- Joins a robot's forearm tube to the wrist. Datum: the wrist's flat port face, z = 0, with the tube toward −z.
- Wrist side: eight M3 hexagon screws stand out of the port on a 64 mm circle, with 7 mm washers; head and washer are 2.5 mm high. They stay in the port, a turn loose, while the parts are joined, and are then tightened from the side to 1.3 Nm with an open spanner. The port has a 57.6 mm pilot bore, 1.5 deep.
- Tube side: 75 mm outside, bored to 70.6 for 22.5 mm, with a 4 mm cross pin 12 mm from its end, midway between two of the screws.
- A rubber ring covers the seam. It needs a land of 74.4 mm diameter, from z = −5.5 to −6.7.
- Under the rubber ring, a slit PTFE ring round the flange closes the gap over the screws. It is 72.6 mm inside, 74.4 mm outside and 5.3 mm wide.
- Wires pass through the middle.
- Hard stop: 40 Nm of bending, or 40 Nm of twist about the tube.
- Nothing may stand out past the tube. 2,500 a year.

The screws can't be put in from outside, so the flange has to slip over them. I give it a 2.5 mm plate with eight notches, each running into a curved slot 3.4 mm wide. The heads pass the notches, and a 14° twist brings the shanks to the slots' ends. Behind the plate the body necks down to 55.6 mm, and 3 mm of free height just takes the heads, which are 2.5 mm high and a 0.5 mm turn loose. Between their 0.5 mm washers and the collar that leaves 2 mm for the spanner, so it must be a thin one: a common 5.5 mm spanner is thicker.

All the round fits share an axis, so I turn the part from 6061-T6, then mill the slots and drill for the pin. A 1.2 mm pilot centres it in the port. The rubber ring's land is also the collar that stops on the tube.

The spigot is 70.5 mm across and 22 mm long. It is bonded with a 0.05 mm glue gap, and the pin clocks and secures it.

The neck is 3.3 mm thick round a 49 mm bore for the wires. There 40 Nm makes about 6 MPa. The most loaded screw sees 4 × 40 / (8 × 0.064) = 313 N.

The slots are open one way, so only friction holds the twist. At 1.3 Nm each screw clamps with about 1.3 / (0.2 × 0.003) = 2,170 N. With a friction of 0.15 the eight hold 8 × 2,170 × 0.15 × 0.032 = 83 Nm, twice the hard stop.

CAD program (CadQuery, mm):

```python
"""Forearm wrist flange."""

import math

import cadquery as cq

MOUTH, MATE = -53, -58.5
TRACK_R = 32
TRACK_COUNT = 8
TRACK_TURN = 14
TRACK_PLATE = 2.5
TRACK_RIM = 36.3
TRACK_NECK = 27.8
PILOT = 1.2
PILOT_R = 28.8
REBATE = 1.2
REBATE_R = 37.2
FORE_D = 75
FORE_WALL = 2.5
SPIGOT = 22
TUBE_PIN, TUBE_PIN_Z = 4, 12  # a cross pin clocks and secures each bonded spigot
WRIST_GAP = MOUTH - MATE
WRIST_COLLAR = WRIST_GAP + REBATE
CLEARANCE = 3.4


def polar(r, angle):
    return r * math.cos(math.radians(angle)), r * math.sin(math.radians(angle))


def track_section():
    """Pilot and slotted plate of a screw ring, from the pilot's end round to the neck."""
    pilot = PILOT_R - 0.03
    return [(pilot - 0.3, PILOT), (pilot, PILOT - 0.3), (pilot, 0), (TRACK_RIM, 0), (TRACK_RIM, -TRACK_PLATE), (TRACK_NECK, -TRACK_PLATE), (TRACK_NECK, -WRIST_GAP)]


def track():
    """Each head passes its notch, and a twist brings its shank to the end of the track."""
    inner, outer = TRACK_R - CLEARANCE / 2, TRACK_R + CLEARANCE / 2
    plane = cq.Workplane("XY", origin=(0, 0, -TRACK_PLATE))
    way = (
        plane.moveTo(outer, 0)
        .threePointArc(polar(outer, TRACK_TURN / 2), polar(outer, TRACK_TURN))
        .tangentArcPoint(polar(inner, TRACK_TURN), relative=False)
        .threePointArc(polar(inner, TRACK_TURN / 2), (inner, 0))
        .tangentArcPoint((outer, 0), relative=False)
        .close()
        .extrude(PILOT + TRACK_PLATE)
    )
    notch = (
        plane.center(TRACK_R + 2.5, 0)
        .slot2D(5 + 7.6, 7.6)
        .extrude(PILOT + TRACK_PLATE)
        .rotate((0, 0, 0), (0, 0, 1), TRACK_TURN)
    )
    return way.union(notch)


def wrist_flange_section():
    """Screw ring, a collar that stops on the tube and seats the flat ring, and the spigot."""
    spigot, end = FORE_D / 2 - FORE_WALL + 0.25, -WRIST_COLLAR - SPIGOT
    return [(24.5, PILOT), *track_section(), (REBATE_R, -WRIST_GAP), (REBATE_R, -WRIST_COLLAR), (spigot, -WRIST_COLLAR), (spigot, end + 1), (spigot - 0.5, end),
            (spigot - 3, end), (spigot - 3, -WRIST_GAP - 4), (24.5, -WRIST_GAP - 4)]


part = cq.Workplane("XZ").polyline(wrist_flange_section()).close().revolve(360, (0, 0), (0, 1))

cutter = track()
for k in range(TRACK_COUNT):
    angle = (k + 0.5) * 360 / TRACK_COUNT
    part = part.cut(cutter.rotate((0, 0, 0), (0, 0, 1), angle))

cross_hole = (
    cq.Workplane("YZ", origin=(0, 0, -WRIST_COLLAR - TUBE_PIN_Z))
    .circle(TUBE_PIN / 2)
    .extrude(-FORE_D)
)

result = part.cut(cross_hole)
```
